Each folding arm of a drone gets its power and signals through a window in an anodised aluminium block. The cables shift every time the arm folds, and the window's edges would wear them. Line it.

- Window: 22 wide x 16 high, corner radius 4.5, 30 mm long, straight through the block.
- Two 8 mm bores run alongside, centred 9.5 mm above and below the window's middle, and break into it. A 14 mm cross hole opens through both its sides.
- Eight 3 mm holes for the block's screws and dowels also open into the window, four from above and four from below, 10 and 20 mm from the hub end. They are filled after the liner is in.
- The block's end faces are 27 wide x 30 high. The hub end has free space in front; at the arm end nothing may stand proud.
- Cables: two of 3 mm, which bend mostly at the hub end, and four of 1 mm, which arch up steeply just outside the arm end.
- Vibration in flight must not shake it out.
- 300 a year.

The liner has to bridge the bores and cross hole that break into the window, so it is a closed tube over the full 30 mm, not an edge strip. It is printed in PA12 powder, which needs no mould and is kinder to insulation than an anodised edge.

Outside it measures 21.7 x 15.7 mm, 0.15 mm clear on each side, and it is glued in. The glue goes on the first 7 mm from the hub end only, short of the screw and dowel holes, which must stay clean. A 1 mm wall leaves a 19.7 x 13.7 opening, ample for six cables that have to move.

At the hub end, a lip 1.5 mm thick stands out 1.5 mm all round. It stops the bush at the right depth and covers the window's rim. The mouth there is rounded to 1 mm, because that is where the two thick cables bend. The arm end finishes flush with the block, with a 0.3 mm outside chamfer to start it into the window.

The inside edge at the arm end is rounded to 0.5 mm, because the four thin cables bend over it each time the arm folds, and a sharp edge would wear them. With the chamfer, this leaves 0.2 mm of the wall's end flat.

The model, in FreeCAD:

```python
"""Cable bush. Lines the aluminium block's window, so that the cables don't chafe as the arm folds.
It stands on its lip: z = 0 is the block's hub end, z runs toward the arm, and x is the window's height."""

import FreeCAD as App
import Part
from FreeCAD import Vector

ROOT_X = (-54, -24)
ROOT_WINDOW = (22, 16)
ROOT_WINDOW_R = 4.5
BUSH_WALL, BUSH_LIP, BUSH_PLAY = 1, 1.5, 0.3


def rounded_block(x, y, r, bottom, top):
    """A block centred on the z axis, with its upright edges rounded."""
    block = Part.makeBox(x, y, top - bottom, Vector(-x / 2, -y / 2, bottom))
    upright = [e for e in block.Edges if abs(e.CenterOfMass.z - (bottom + top) / 2) < 0.01
               and abs(e.Length - (top - bottom)) < 0.01]
    return block.makeFillet(r, upright)


def inner_edges(face):
    """The edges of the hole in a ring-shaped face."""
    return min(face.Wires, key=lambda w: w.Length).Edges


wide, high = (size - BUSH_PLAY for size in ROOT_WINDOW)
length = ROOT_X[1] - ROOT_X[0]

bush = rounded_block(high, wide, ROOT_WINDOW_R, 0, length)
bush = bush.makeChamfer(0.3, [e for e in bush.Edges if e.CenterOfMass.z > length - 0.01])
lip = rounded_block(high + 2 * BUSH_LIP, wide + 2 * BUSH_LIP, ROOT_WINDOW_R + BUSH_LIP, -BUSH_LIP, 0)
bush = bush.fuse(lip).removeSplitter()
bore = rounded_block(high - 2 * BUSH_WALL, wide - 2 * BUSH_WALL, ROOT_WINDOW_R - BUSH_WALL, -length, length + 1)
bush = bush.cut(bore).removeSplitter()

bottom_face = min(bush.Faces, key=lambda f: f.CenterOfMass.z)
bush = bush.makeFillet(BUSH_WALL, inner_edges(bottom_face))
top_face = max(bush.Faces, key=lambda f: f.CenterOfMass.z)
bush = bush.makeFillet(0.5, inner_edges(top_face))  # the thin cables bend over this edge

result = bush
Part.show(result)
```
